This pulley drives a 20 mm wide HTD 5M belt and must move it 75 mm a turn, at up to 1200 rpm and 318 N of pull. It sits on a 10 mm shaft with a 3 x 3 x 20 mm key that stands 1.2 mm out of the shaft, and the shaft has a 9.4 mm waist, 4 mm long, under the belt's middle for a locking screw. On both sides it spaces the inner rings of two bearings, 13.8 mm in outside diameter and 27 mm apart; the bearings' seals lie 0.3 mm below the rings' faces. Two separate side flanges with 16 mm bores, 2.5 mm long, are pressed on 21 mm apart to guide the belt. The axis runs indoors, and 400 are built a year.

75 mm a turn at 5 mm pitch means 15 teeth. Hobbed pulley bar in 6061-T6 already has them, so the part is sawn and turned, and no gear cutting is set up for 400 pieces.

The toothed length is 21 mm for the 20 mm belt. At each end a 16.05 mm collar takes a pressed flange and tapers to a 14 mm face, which bears on the bearing's inner ring only. Overall length is 27 mm.

Peak torque is 318 N x 11.94 mm = 3.8 Nm. At the shaft's surface that is 760 N on the key, or 37 MPa over 17 x 1.2 mm. The keyway is broached right through, under a tooth groove, with 2.8 mm of metal left between them.

An M3 set screw enters through another groove and bears on the shaft's waist. A 4 mm screw ends below the groove's floor, so it can't touch the belt.

The model, in FreeCAD:

```python
"""Drive pulley. The idler pulley with a keyway."""

import math
import FreeCAD as App
import Part
from FreeCAD import Vector

LEAD_IN = 0.3
TEETH, PULLEY_D, PULLEY_W, PULLEY_L = 15, 22.73, 21, 27
GROOVE_R, GROOVE_DEPTH, GROOVE_FLARE, TIP_R = 1.56, 2.16, 6, 0.45  # the HTD 5M groove of hobbed pulley bar
FLANGE_L = 2.5
FLANGE_BORE = 16
COLLAR_D, COLLAR_FACE_D = FLANGE_BORE + 0.05, 14  # each end of a pulley takes a flange and bears on an inner ring
BEARING_BORE = 10
GRUB_ANGLE = 4 * 360 / TEETH
KEY_W = 3
KEYWAY_TO = BEARING_BORE / 2 + 1.4


def turned(points):
    """A round body about z from its outline of (diameter, z) points."""
    outline = [Vector(d / 2, 0, z) for d, z in points]
    face = Part.Face(Part.makePolygon(outline + outline[:1]))
    return face.revolve(Vector(0, 0, 0), Vector(0, 0, 1), 360)


def pulley_section():
    """Each groove has a round root and flared flanks; the tips between them are rounded."""
    flare = math.radians(GROOVE_FLARE)
    x, y = -GROOVE_R * math.sin(flare), GROOVE_R * math.cos(flare)
    centre = PULLEY_D / 2 - GROOVE_DEPTH + GROOVE_R
    along = Vector(math.cos(flare), math.sin(flare), 0)
    across = Vector(-math.sin(flare), math.cos(flare), 0)

    # the tip rounding touches the flank and the outside diameter
    tip_dist = PULLEY_D / 2 - TIP_R
    offset = GROOVE_R - centre * math.sin(flare) + TIP_R
    tip = along * math.sqrt(tip_dist**2 - offset**2) + across * offset
    outward = tip * (1 / tip_dist)
    bisector = outward - across
    bisector.normalize()

    root_end = Vector(centre + x, y, 0)
    flank_end = tip - across * TIP_R
    tip_mid = tip + bisector * TIP_R
    tip_end = outward * (PULLEY_D / 2)

    def other_side(p):
        return Vector(p.x, -p.y, 0)

    def polar(radius, angle):
        return Vector(radius * math.cos(angle), radius * math.sin(angle), 0)

    pitch = 2 * math.pi / TEETH
    next_tip = polar(PULLEY_D / 2, pitch - math.atan2(tip_end.y, tip_end.x))
    groove = [
        Part.Arc(other_side(tip_end), other_side(tip_mid), other_side(flank_end)).toShape(),
        Part.LineSegment(other_side(flank_end), other_side(root_end)).toShape(),
        Part.Arc(other_side(root_end), Vector(centre - GROOVE_R, 0, 0), root_end).toShape(),
        Part.LineSegment(root_end, flank_end).toShape(),
        Part.Arc(flank_end, tip_mid, tip_end).toShape(),
        Part.Arc(tip_end, polar(PULLEY_D / 2, pitch / 2), next_tip).toShape(),
    ]
    edges = [e.rotated(Vector(0, 0, 0), Vector(0, 0, 1), i * 360 / TEETH) for i in range(TEETH) for e in groove]
    return Part.Face(Part.Wire(edges))


def make_idler_pulley():
    section, seat = pulley_section(), PULLEY_W / 2 + FLANGE_L
    collars = turned([(0, -PULLEY_L / 2), (COLLAR_FACE_D, -PULLEY_L / 2), (COLLAR_D, -seat), (COLLAR_D, seat), (COLLAR_FACE_D, PULLEY_L / 2), (0, PULLEY_L / 2)])
    pulley = section.translated(Vector(0, 0, -PULLEY_W / 2)).extrude(Vector(0, 0, PULLEY_W))
    pulley = pulley.fuse(collars).removeSplitter()
    pulley = pulley.cut(Part.makeCylinder(BEARING_BORE / 2, PULLEY_L + 2, Vector(0, 0, -PULLEY_L / 2 - 1)))
    bore_edges = [e for e in pulley.Edges if isinstance(e.Curve, Part.Circle) and abs(e.Curve.Radius - BEARING_BORE / 2) < 1e-4]
    pulley = pulley.makeChamfer(LEAD_IN, bore_edges)
    angle = math.radians(GRUB_ANGLE)
    grub = Part.makeCylinder(3 / 2, PULLEY_D, Vector(0, 0, 0), Vector(math.cos(angle), math.sin(angle), 0))
    return pulley.cut(grub)


plain = make_idler_pulley()
keyway = Part.makeBox(KEYWAY_TO, KEY_W, PULLEY_L, Vector(0, -KEY_W / 2, -PULLEY_L / 2))

result = plain.cut(keyway).removeSplitter()
Part.show(result)
```
